A vacuum chamber hangs from a plate across two aluminium uprights, and people pull on it by hand to turn it. I need a tie between the uprights that keeps their frame square, not just their distance.

The datum is the cabinet's top, on which the uprights stand. They are 40 mm square and 557 high, with their inner faces 240 apart. Each inner face has a slot of 8.2 up its middle, for sliding nuts. The tie's centre line lies at 250.

Reckon with 200 N sideways at the uprights' tops, shared by both. Assume that the plate up there turns freely on its screws. The tie carries no weight. The room is dry and clean. One tie goes into each machine, and we build 30 a year.

To keep the frame square, the tie must resist bending at its ends. From above, each upright brings 100 N x 307 mm, and from below about 100 N x 125 mm, together 43 N m.

I use slotted aluminium profile, 40 square, in 6063-T6. Its section modulus is about 5,260 mm³, so the stress is 43,000 / 5,260 = 8 MPa. It is as deep as the uprights, and its faces lie flush with theirs.

The slots above and below take corner brackets at both ends. Four brackets make the corners stiff, and they can slide until the tie sits level.

The piece is sawn to 240, the gap between the uprights. It needs no holes or threads, since the brackets hold it by its slots. The cuts must be square, because the ends bear on the uprights.

The part in OpenSCAD (millimetres):

```openscad
// Main tie, drawn standing on one sawn end: z runs along its length.
// In the machine it lies level, with its centre line 250 above the cabinet's top.

$fn = 96;

PROFILE = 40;
PROFILE_R = 3;
PROFILE_CORE = 6.8;
PROFILE_VOID = 6;
VOID_PITCH = 30;
SLOT = 8.2;
SLOT_LIP = 4.5;
SLOT_DEEP = 12.2;
SLOT_ROOM = 20;
SLOT_FLOOR = 12;
HALF = PROFILE / 2;
MAST_X = 140;
eps = 0.01;

// A closed outline from its right half.
function both_sides(half) =
    concat(half, [for (i = [len(half) - 1 : -1 : 0]) [-half[i][0], half[i][1]]]);

// Aluminium profile 40 x 40 with four slots of 8.
module profile_section() {
    lip = HALF - SLOT_LIP;
    floor_y = HALF - SLOT_DEEP;
    slot = both_sides([
        [SLOT_FLOOR / 2, floor_y],
        [SLOT_ROOM / 2, floor_y + (SLOT_ROOM - SLOT_FLOOR) / 2],
        [SLOT_ROOM / 2, lip],
        [SLOT / 2, lip],
        [SLOT / 2, HALF + eps]
    ]);
    difference() {
        offset(r = PROFILE_R)
            square(PROFILE - 2 * PROFILE_R, center = true);
        for (a = [0 : 90 : 270])
            rotate(a)
                polygon(slot);
        for (x = [-1, 1], y = [-1, 1])
            translate([x * VOID_PITCH / 2, y * VOID_PITCH / 2])
                square(PROFILE_VOID, center = true);
        circle(d = PROFILE_CORE);
    }
}

module tie() {
    linear_extrude(height = 2 * MAST_X - PROFILE)
        profile_section();
}

tie();
```
